This beam carries one lifting deck of a pallet shuttle on two crank rollers. Take the underside of the deck sheet (steel, 171 x 3.4) as zero height and its middle as zero length. The deck is down.

The crank rollers, 40 across and 20 wide, stand at ±333.4, 115 below zero. They circle with a radius of 22.5 and must push the deck up and pull it down. One crank can be reset by 1 mm inward or 7 outward, and the beam must fit either way round. Frame webs and wheel housings fill the space under both ends, from ±398 to ±492, up to 40.5 below zero. The floor is 188 below. Two cross ribs, 3.4 thick and 40.6 deep, cross at ±178, slotted from 20 down.

A 1,000 mm pallet puts 7.4 kN on the beam, at worst all on its outer 100 mm at each end. We need 300 a year.

The rollers decide the material. With 3.8 kN on a plate edge 9.53 wide, a 40 mm roller presses with about 850 MPa. Mild steel would dent, so I cut the beam from 450 HB wear plate and mill the two tracks.

Each track is a closed slot, 40.1 high, so the roller works both ways. It is 96 long: 85 for the roller's swing, 8 for the crank's adjustment and 3 to spare. The slots sit in legs 120 wide that reach 150 below the deck.

The beam is 1,000 long, like the pallet, and 45 deep between the legs. Its ends are only 35.5 deep, to stay 5 above the housings. There the worst pallet gives 3.7 kN x 57 mm = 0.21 kN m, about 105 MPa.

Notches 20 deep take the ribs, which half-lap with the beam. The deck sheet, welded on top, bridges them.

The part in CadQuery (millimetres):

```python
"""Deck beam, drawn with its length along x and its height along y. The underside of the deck sheet lies at y = 202.54, not at zero."""

import cadquery as cq

TAB_PLAY = 0.4
ADJUST = 8
WHEEL_SPIGOT = (84, 34)
RAIL_LEDGE = 60
WHEEL_D = 120
AXLE_Z = RAIL_LEDGE + WHEEL_D / 2
CHAIN_10B = dict(pitch=15.875, roller=10.16, inner=9.65, over=13.28, pin=5.08, length=19.6, height=14.73, plate=1.6, tooth=9.1)
TIE_PITCHES = 42
STROKE = 45
CRANK_Z = 110
THROW = STROKE / 2
CRANK_Y = TIE_PITCHES * CHAIN_10B["pitch"] / 2
FOLLOWER_D = 40
GUIDE_Y = 200
GUIDE_BOSS_D = 40
DECK_L = 1144
TREAD_T = 3.04
TREAD_TOP = 209
CHANNEL_T = 3.42
CHANNEL_TOP = TREAD_TOP - TREAD_T
UNDER_DECK = CHANNEL_TOP - CHANNEL_T
DECK_RIB_YS = [s * (y - CHANNEL_T / 2) for y in (GUIDE_Y - GUIDE_BOSS_D / 2, DECK_L / 2) for s in (-1, 1)]
LAP = 20
BEAM_L, BEAM_T, BEAM_H, HAUNCH_Y, LEG_W, LEG_FOOT = 1000, 9.53, 45, 250, 120, 52  # as long as the pallet
BEAM_RELIEF = 5  # lowered, the beam's ends stand this far over the wheel housings
BEAM_END_Z = AXLE_Z + WHEEL_SPIGOT[0] / 2 + BEAM_RELIEF
TRACK_L, TRACK_PLAY = 88 + ADJUST, 0.1


def mirrored(points):
    return [(s * x, y) for s in (1, -1) for x, y in points]


TRACKS = mirrored([(CRANK_Y + ADJUST / 2, CRANK_Z - THROW)])

inner, outer = CRANK_Y - LEG_W / 2, CRANK_Y + LEG_W / 2
half = [(HAUNCH_Y, UNDER_DECK - BEAM_H), (inner, CRANK_Z), (inner, LEG_FOOT), (outer, LEG_FOOT), (outer, BEAM_END_Z), (BEAM_L / 2, BEAM_END_Z), (BEAM_L / 2, UNDER_DECK)]

beam = (
    cq.Workplane("XY")
    .polyline(half + [(-y, z) for y, z in reversed(half)])
    .close()
    .extrude(BEAM_T)
)

# haunches and legs, then the corners where the legs meet the beam's ends
beam = beam.edges("|Z").filter(lambda e: e.Center().y < BEAM_END_Z - 1).fillet(20)
beam = (
    beam.edges("|Z")
    .filter(lambda e: abs(e.Center().y - BEAM_END_Z) < 1 and abs(e.Center().x) < BEAM_L / 2 - 1)
    .fillet(5)
)

rib_slots = (
    cq.Workplane("XY")
    .pushPoints([(y, UNDER_DECK) for y in DECK_RIB_YS[:2]])
    .rect(CHANNEL_T + TAB_PLAY, 2 * LAP)
    .extrude(BEAM_T)
)
tracks = (
    cq.Workplane("XY")
    .pushPoints(TRACKS)
    .slot2D(TRACK_L, FOLLOWER_D + TRACK_PLAY)  # holds the track roller captive
    .extrude(BEAM_T)
)

result = beam.cut(rib_slots).cut(tracks)
```
